- Drives the three planet gears of a robot's joint reducer from the servo motor's shaft. Distances are from the motor's mounting face.
- Shaft: 24 mm, ends at 50 mm, shoulder at 4 mm, 8 mm key from 10 to 40 mm, M6 thread in its end.
- Planets: module 1, 20°, 10 mm wide, from 69 to 79 mm. One gear must suit two reducers: 54 teeth at 36 mm between centres, and 45 teeth at 31.5 mm.
- A shaft seal for 40 mm runs from 37 to 44 mm and keeps the reducer's grease from the motor. A copper ring under the head of the gear's screw closes the way through the gear's bore.
- It passes a bore of 46 mm, which ends at 64 mm; from there it lies in the reducer's bore of 24 mm.
- Torque 7.7 N m continuous, about 19 N m peak, up to 3940 rpm, both ways.
- 900 a year.

Both centre distances give the same answer: 2 × 36 − 54 = 18 teeth, and 2 × 31.5 − 45 = 18. At peak each of three planets takes 19 / 0.009 / 3 = 700 N on small teeth, so I use 16MnCr5, hobbed and case-hardened.

The teeth run from 68 to 80 mm and overlap the planets by 1 mm at each end. Behind them a neck of 15.4 mm lies just under the root circle, so a hob of up to 40 mm runs out freely; one of 50 mm would cut into the hub's cone. With its 6.6 mm bore the neck sees 27 MPa in torsion.

The hub is 40 mm across and ground where the seal runs. The gear enters the seal teeth first, and the lip needs a lead-in of 15 to 30°. One plain cone from 40 mm across at 47 mm would be 47° steep with a sharp edge, which can cut the lip and let grease into the motor and its brake. So the hub narrows from 40 mm across at 44 mm to 37 mm across at 47 mm, which is 27°, and both edges of this lead-in are rounded to 2 mm and polished. The hub's bore ends at 50 mm. A long M6 screw through the gear draws that floor onto the shaft's end, and the hub starts at 6 mm, 2 clear of the shoulder. The keyway ends blind, so a groove of 32 mm inside the bore gives the slotting tool its run-out.

CAD program (FreeCAD, mm):

```python
"""Input gear."""

import math
import FreeCAD as App
import Part
from FreeCAD import Vector

CLEAR = {3: 3.4, 4: 4.5, 5: 5.5, 6: 6.6, 8: 9, 10: 11}
LEAD = 0.5
SHAFT, SHAFT_LENGTH, KEY = 24, 50, 8  # flange FF165
SEAL = (40, 62, 7)
PINION_TEETH, MODULE, BACKLASH = 18, 1, 0.06
GEAR_HUB, GEAR_CONE, GEAR_NECK, GEAR_TEETH = (6, 44), [(37, 47), (27, 53), (23, 55)], 15.4, (68, 80)  # the cone's first step is the lead-in for the seal's lip
GEAR_ROUND = 2  # radius on both edges of the lead-in, which are polished
GEAR_BORE_END = SHAFT_LENGTH
Z = Vector(0, 0, 1)


def polar(r, angle):
    return Vector(r * math.cos(math.radians(angle)), r * math.sin(math.radians(angle)), 0)


def spun(profile):
    """The solid of a closed profile of (diameter, z) about the Z axis."""
    points = [Vector(d / 2, 0, z) for d, z in profile]
    return Part.Face(Part.makePolygon(points + points[:1])).revolve(Vector(0, 0, 0), Z, 360)


def spur_outline(teeth, module=MODULE):
    """An involute gear of 20 degrees with a tooth on +x."""
    r, step = teeth * module / 2, 360 / teeth
    base, tip, root = r * math.cos(math.radians(20)), r + module, r - 1.25 * module

    def roll(radius):
        a = math.acos(min(base / radius, 1))
        return math.degrees(math.tan(a) - a)

    def half(radius):
        return step / 4 - math.degrees(BACKLASH / 2 / r) + roll(r) - roll(radius)

    def at(radius, k, way):
        return polar(radius, k * step + way * half(radius))

    low, edges = max(base, root), []
    mid = (low + tip) / 2
    for k in range(teeth):
        if low > root:
            edges.append(Part.LineSegment(at(root, k, -1), at(low, k, -1)).toShape())
        edges.append(Part.Arc(at(low, k, -1), at(mid, k, -1), at(tip, k, -1)).toShape())
        edges.append(Part.LineSegment(at(tip, k, -1), at(tip, k, 1)).toShape())
        edges.append(Part.Arc(at(tip, k, 1), at(mid, k, 1), at(low, k, 1)).toShape())
        if low > root:
            edges.append(Part.LineSegment(at(low, k, 1), at(root, k, 1)).toShape())
        edges.append(Part.LineSegment(at(root, k, 1), at(root, k + 1, -1)).toShape())
    return Part.Face(Part.Wire(edges))


GEAR_KEYWAY = (KEY, SHAFT / 2 + 3.3)  # DIN 6885: width, depth from the axis
GEAR_RELIEF = (32, 41, 45)  # the groove that the slotting tool runs out in


def input_gear_profile():
    """Outside and bore, from the motor's end."""
    hub, (start, end) = SEAL[0], GEAR_HUB
    return ([(hub - 2, start), (hub, start + 1), (hub, end), *GEAR_CONE, (GEAR_NECK, GEAR_CONE[-1][1]), (GEAR_NECK, GEAR_TEETH[0])],
            [(SHAFT + 2 * LEAD, start), (SHAFT, start + LEAD), (SHAFT, GEAR_BORE_END), (CLEAR[6], GEAR_BORE_END), (CLEAR[6], GEAR_TEETH[1])])


def make_input_gear():
    outside, bore = input_gear_profile()
    part = spun([*outside, (0, GEAR_TEETH[0]), (0, GEAR_HUB[0])])
    lead_in = [e for e in part.Edges
               if isinstance(e.Curve, Part.Circle) and GEAR_HUB[1] - 1 < e.CenterOfMass.z < GEAR_CONE[0][1] + 1]
    part = part.makeFillet(GEAR_ROUND, lead_in)

    teeth = spur_outline(PINION_TEETH).extrude(Z * (GEAR_TEETH[1] - GEAR_TEETH[0]))
    teeth.translate(Z * GEAR_TEETH[0])
    part = part.fuse(teeth).removeSplitter()

    part = part.cut(spun([(0, GEAR_HUB[0]), *bore, (0, GEAR_TEETH[1])]))
    d, z0, z1 = GEAR_RELIEF
    part = part.cut(Part.makeCylinder(d / 2, z1 - z0, Vector(0, 0, z0)))
    width, depth = GEAR_KEYWAY
    keyway = Part.makeBox(depth, width, z0 + 1 - GEAR_HUB[0], Vector(0, -width / 2, GEAR_HUB[0]))
    return part.cut(keyway).removeSplitter()


result = make_input_gear()
Part.show(result)
```
